The load tray of a drone hangs between four leaning leg struts. One of these fittings ties each strut to a tray rail.

Datum: the axis of a level M4 screw that comes outboard through the 10 mm thick rail.
- The rail's outer face is upright, 16 mm high, with the screw at mid-height. The screw reaches 10 mm beyond it.
- Strut: carbon tube, 20 mm outside, leaning 22° inboard towards the top. Its axis is 19 mm outboard of the rail's face at 8 mm above the datum. No drilling.
- A 16 mm tube runs parallel to the screw, 12 mm to one side and 18 mm below. It may be on either side.
- Load: 260 N down at peak thrust, or 280 N along the strut.
- Height must be adjustable at assembly.
- Outdoors, -20 to 60 °C; 400 a year.

A split clamp holds the strut without drilling and slides to height before tightening. It is milled from 6061 as a 24 mm long profile along the strut, then cut at 22° so that its inboard face stands upright against the rail.

The ring is 25 mm outside and bored 20.05 mm. Its 1.5 mm slit faces outboard, away from the load, and two M3 screws, 12 mm apart, close it.

The inboard web takes the M4 thread. At the screw's height the strut's bore begins about 11 mm behind the face, so the 10 mm of screw stops short of the carbon. The thread runs out into the bore.

The web is 12 mm wide and symmetrical, so one part serves both sides. Its two lower edges have a 1 mm chamfer, because a sharp corner would pass the neighbouring tube by only 0.06 mm, which a milling error of 0.1 mm can use up. The chamfer opens the gap to about 0.8 mm, enough for such an error and a burr. Slip under 280 N is to be tested.

The model, in CadQuery:

```python
"""Tray clamp. The origin lies on the strut's axis, 8 mm above the M4 screw's axis and 19 mm outboard of the rail's face; Z runs up the leaning strut, X outboard."""

from math import hypot, radians, tan
import cadquery as cq

LEG_D = 20
CLAMP_PLAY = 0.05
LEAD_IN = 0.5
CLEAR = {2: 2.4, 3: 3.4, 4: 4.5, 5: 5.5, 6: 6.6}
SLIT = 1.5
LUG_BLEND = 3.2
TRACK = 816
SKID_Z = 16
LEAN = 22
FITTING_D = 25
SOCKET_WEB = 12
TRAY_Z, TRAY, TRAY_T = 545, (336, 186), 2
RAIL_BOLT = 8
TRAY_CLAMP_L, TRAY_CLAMP_RISE, TRAY_PINCH = 24, 8, (15.5, 6)
TRAY_CLAMP_Z = TRAY_Z + TRAY_T + RAIL_BOLT + TRAY_CLAMP_RISE
TRAY_CLAMP_REACH = TRACK / 2 - (TRAY_CLAMP_Z - SKID_Z) * tan(radians(LEAN)) - TRAY[0] / 2
WEB_CHAMFER = 1  # keeps the web's lower edges about 0.8 clear of the neighbouring tube
BOTH = (1, -1)


def lugged_ring(d, length, *lugs, blend=LUG_BLEND):
    """A ring's outside with lugs of (direction, reach, width), blended in."""
    ring = cq.Workplane("XY").cylinder(length, d / 2)
    for angle, reach, width in lugs:
        lug = cq.Workplane("XY").box(reach, width, length, centered=(False, True, True))
        ring = ring.union(lug.rotate((0, 0, 0), (0, 0, 1), angle))

    def is_tip(edge):
        return hypot(edge.Center().x, edge.Center().y) > d / 2 + 1

    ring = ring.edges("|Z").filter(is_tip).fillet(1)
    return ring.edges("|Z").filter(lambda e: not is_tip(e)).fillet(blend)


LEVEL = cq.Location((0, 0, 0), (0, 1, 0), LEAN)
TRAY_SEAT = cq.Plane(
    LEVEL
    * cq.Location((-TRAY_CLAMP_REACH, 0, -TRAY_CLAMP_RISE))
    * cq.Location((0, 0, 0), (0, 1, 0), -90)
)

clamp = lugged_ring(
    FITTING_D,
    TRAY_CLAMP_L,
    (0, TRAY_PINCH[0] + 4, SOCKET_WEB),
    (180, FITTING_D + 2, SOCKET_WEB),
)
clamp = clamp.cut(cq.Workplane(TRAY_SEAT).rect(80, 80).extrude(40))

# a square on its corner cuts each chamfer, and stops short of the ring
clamp = clamp.cut(
    cq.Workplane("YZ", origin=(-FITTING_D / 2 - WEB_CHAMFER, 0, -TRAY_CLAMP_L / 2))
    .pushPoints([(side * SOCKET_WEB / 2, 0) for side in BOTH])
    .polygon(4, 2 * WEB_CHAMFER)
    .extrude(-FITTING_D)
)

# the strut's bore, with its lead-in
bore_d = LEG_D + CLAMP_PLAY
clamp = clamp.copyWorkplane(
    cq.Workplane("XY", origin=(0, 0, TRAY_CLAMP_L / 2))
).cskHole(bore_d, bore_d + 2 * LEAD_IN, 90)

# M3 pinch screws: clear as far as the slit, tapped beyond
clamp = (
    clamp.copyWorkplane(cq.Workplane("ZX", origin=(0, SOCKET_WEB / 2, 0)))
    .pushPoints([(side * TRAY_PINCH[1], TRAY_PINCH[0]) for side in BOTH])
    .cboreHole(3, CLEAR[3], SOCKET_WEB / 2, SOCKET_WEB)
)
clamp = clamp.cut(
    cq.Workplane("XY").box(FITTING_D, SLIT, TRAY_CLAMP_L, centered=(False, True, True))
)
clamp = clamp.copyWorkplane(cq.Workplane(TRAY_SEAT)).hole(4, 14)

result = clamp
```
